Two 13 mm guide shafts and the lower end of a ball screw stand on this plate, at the foot of a router's vertical axis. From the screw's axis and the plate's top face: the shafts are 34 to each side, held from below by M5 screws; the screw's end needs a 26 x 8 bearing that may slide lengthwise, with a 1 mm circlip under it. A saddle, 40 deep and centred 59 behind, rests on top, with M4 threads on 46 x 29 and two 4 mm dowels at 13/14.5 from its centre, right front and left rear. A back plate stands 25 behind the axis (M3, 31 to each side), and side sheets lie 48.5 out (M3, 6 behind the axis and 5 below the datum). Work on the bed passes 23 below the datum. Cutting with 100 N puts up to 163 N sideways on the shafts' feet together. Chips fly here; 800 a year.

Every millimetre of thickness takes height from the work. The bearing and its circlip need 9, so the plate is 10 thick, and the heads of all screws that enter from below are sunk.

It is milled from 6061: a 97 x 58 body with an 82 mm tongue that reaches back under the saddle. The bearing's seat, the shafts' sockets and the dowel holes are cut from the top in one set-up, which keeps screw and guides parallel.

The sockets are 4 deep. Each foot's share of 163 N presses on 13 x 4 mm, which is under 2 N/mm², and 6 mm stay below for the countersunk M5. The bearing's seat goes right through with no shoulder, so that the screw can grow with heat. That leaves the bearing's underside open to chips, which would get among the balls of a plain 6000. The bearing is therefore a 6000-2RS, which has a rubber seal on each side and the same 26 x 8. Counterbores 5 deep take the saddle's M4 heads.

The model, in OpenSCAD:

```openscad
// Bottom plate. The origin is on the screw's axis, at the underside; the brief's
// datum, the top face, is at z = BOTTOM_T. +y points to the rear.

$fn = 96;
EPS = 0.01;

SIDES = [-1, 1];
X_SCREW_Y = 508;
SADDLE_T = 40;
SADDLE_SCREW_PITCH = [46, 29];
SADDLE_GRIP = 5;
SADDLE_DOWEL = [13, 14.5];
CARRIAGE_W = 97;
CARRIAGE_D = 58;
BOTTOM_T = 10;
TONGUE_W = 82;  // reaches back under the saddle
BACK_T = 8;
BACK_SCREW_X = 31;
SIDE_COVER_SCREW_Y = 455;
Z_SCREW_Y = 449;
Z_SHAFT_D = 13;
Z_SHAFT_X = 34;
Z_FOOT = 4;
FLOAT_OD = 26;

// Screw sizes, by nominal diameter
PITCH = [[2, 0.4], [3, 0.5], [4, 0.7], [5, 0.8], [6, 1], [8, 1.25]];
CORE = [[2, 1.6], [3, 2.5], [4, 3.3], [5, 4.2], [6, 5], [8, 6.8]];
CLEAR = [[2, 2.4], [3, 3.4], [4, 4.5], [5, 5.5], [6, 6.6], [8, 9]];
COUNTERBORE = [[3, 6], [4, 8], [5, 10], [6, 11]];
SINK = [[3, 3.5], [4, 4.5], [5, 6], [6, 6.5]];
DOWEL_SLIP = 4.05;

SADDLE_Y = X_SCREW_Y - Z_SCREW_Y;
THROUGH = BOTTOM_T + EPS;

// The cutters open at z = 0 and go down.

module bore(d, depth) {
    translate([0, 0, -depth])
        cylinder(d = d, h = depth + EPS);
}

// A bore with a lead-in.
module seat(d, depth, lead = 0.5) {
    bore(d, depth);
    translate([0, 0, -lead])
        cylinder(r1 = d / 2, r2 = d / 2 + lead + EPS, h = lead + EPS);
}

// A threaded blind hole that ends in the drill's point.
module tapped(m, depth) {
    core = lookup(m, CORE);
    drill = depth + 2 * lookup(m, PITCH);
    rotate_extrude()
        polygon([
            [0, EPS], [0, -drill - 0.3 * core], [core / 2, -drill],
            [core / 2, -depth], [m / 2, -depth], [m / 2, EPS]
        ]);
}

module counterbored(m, sink) {
    bore(lookup(m, CLEAR), THROUGH);
    bore(lookup(m, COUNTERBORE), sink);
}

module countersunk(m) {
    bore(lookup(m, CLEAR), THROUGH);
    translate([0, 0, -0.62 * m])
        cylinder(r1 = m / 2, r2 = 1.12 * m + EPS, h = 0.62 * m + EPS);
}

// The plate, with the tongue that reaches back to the saddle.
module carriage_outline() {
    offset(r = -3.5) offset(delta = 3.5) {
        square([CARRIAGE_W, CARRIAGE_D], center = true);
        translate([-TONGUE_W / 2, 0])
            square([TONGUE_W, SADDLE_Y + SADDLE_T / 2]);
    }
}

difference() {
    linear_extrude(BOTTOM_T) carriage_outline();

    // bearing 6000-2RS, free to slide
    translate([0, 0, BOTTOM_T]) seat(FLOAT_OD, THROUGH);

    for (s = SIDES) {
        // Z shafts and their screws
        translate([s * Z_SHAFT_X, 0, BOTTOM_T]) seat(Z_SHAFT_D, Z_FOOT);
        translate([s * Z_SHAFT_X, 0, 0]) rotate([180, 0, 0]) countersunk(5);

        // saddle dowels
        translate([s * SADDLE_DOWEL[0], SADDLE_Y - s * SADDLE_DOWEL[1], BOTTOM_T])
            seat(DOWEL_SLIP, THROUGH, 0.3);

        // saddle screws
        for (t = SIDES)
            translate([s * SADDLE_SCREW_PITCH[0] / 2, SADDLE_Y + t * SADDLE_SCREW_PITCH[1] / 2, 0])
                rotate([180, 0, 0])
                    counterbored(4, BOTTOM_T - SADDLE_GRIP);

        // back screws
        translate([s * BACK_SCREW_X, CARRIAGE_D / 2 - BACK_T / 2, 0])
            rotate([180, 0, 0])
                counterbored(3, lookup(3, SINK));

        // side cover screws
        translate([s * CARRIAGE_W / 2, SIDE_COVER_SCREW_Y - Z_SCREW_Y, BOTTOM_T / 2])
            rotate([0, s * 90, 0])
                tapped(3, 7.5);
    }
}
```
